- What it does: ends a front leg of a vertical take-off drone and meets the ground, which may be grass, gravel or tarmac.
- Datum: the middle of the leg's lower end; y aft, z up.
- Leg: aluminium tube of 11 mm, leaning so that its lower end is 15° aft. The end is cut 25° off square, and the tube's front side is the longer.
- The ground lies at z = -20.6 when the aircraft stands level.
- Load: about 350 N upward in a hard landing, often with some forward speed, so the foot must slide and not dig in.
- It must always point straight aft.
- In flight it hangs in the wind at 80 km/h.
- -10 to 40 °C; 120 a year.

A foot that slides needs a turned-up runner, and one that hangs in the wind should be slim. I shape it like a spoon: a round collar that follows the leg, then a curve aft into a flat blade 25 mm wide, which rises and narrows to its end about 60 mm behind the leg. A plain rubber cap would be cheaper, but it would catch and bend the leg.

Printing in PA12 powder gives this free shape without a mould, and the nylon is tough on stones.

The collar holds some 16 mm of the leg in an 11.3 mm socket, with room for glue. The socket's floor is bevelled like the tube's end, so the foot can only be bonded on pointing aft.

The neck below the leg is solid, about 17 x 13 mm. With 350 N on the sole 19 mm further aft it sees about 23 MPa, half of what the nylon bears. In a slide, friction of 0.4 adds 140 N of drag and makes that about 28 MPa. The sole is cut flat at ground level.

The collar is 17 mm outside from its mouth to just below the tube's end. There it is a ring round the 11.3 mm socket, with the load 22 mm aft and the drag 20.6 mm below. That is 10.6 N m on 388 mm³, or about 27 MPa if the ring carries it alone. A slimmer collar of 15 mm would have only 225 mm³ and see about 47 MPa: all that the nylon bears.

The part in build123d (millimetres):

```python
"""Foot."""

import math
from build123d import *

BOOM_Z = 235
LEG_RAKE = 15
LEG_D = 11
LEG_END = 222
LEG_BEVEL = 25  # the leg's bevelled end clocks the foot
FOOT_ROWS = [  # aft and up from the leg's end, heading from straight down, half width, half depth; the first three rows are the collar
    (-4.1, 15.5, 15, 8.5, 8.5), (-1.8, 6.8, 15, 8.5, 8.5), (0.5, -1.9, 17, 8.5, 8.5), (3.6, -10.2, 33, 8.4, 6.7), (10.2, -15.6, 67, 9.6, 4.8), (19, -17.7, 85, 11.5, 3.4),
    (28, -18.1, 91, 12.5, 2.8), (37, -17.7, 94, 12, 2.3), (46, -16.7, 98, 10, 1.9), (54, -15.3, 101, 6.5, 1.5), (61, -13.8, 104, 1.5, 0.9)]


def rod(d, z0, z1, at=Plane.XY):
    return Solid.make_cylinder(d / 2, z1 - z0, at.offset(z0))


LEG_PLANE = Plane((0, 0, 0), (1, 0, 0), (0, math.sin(math.radians(LEG_RAKE)), -math.cos(math.radians(LEG_RAKE))))


def bevelled(d, z0, z1):
    """A rod whose end at z1 is cut as a leg's."""
    return rod(d, z0, z1 + d).split(Plane((0, 0, z1), z_dir=(0, -math.tan(math.radians(LEG_BEVEL)), 1)), Keep.BOTTOM)


LEG_TIP = LEG_PLANE.from_local_coords((0, 0, LEG_END))

with BuildPart() as foot:
    for y, z, heading, wide, deep in FOOT_ROWS:
        with BuildSketch(Plane((0, y, z), (1, 0, 0), (0, math.sin(math.radians(heading)), -math.cos(math.radians(heading))))):
            Ellipse(wide, deep - 0.001)
    loft()
    split(bisect_by=Plane.XY.offset(-BOOM_Z - LEG_TIP.Z))
    add(LEG_PLANE * bevelled(LEG_D + 0.3, -25, 0), mode=Mode.SUBTRACT)

result = foot.part
```
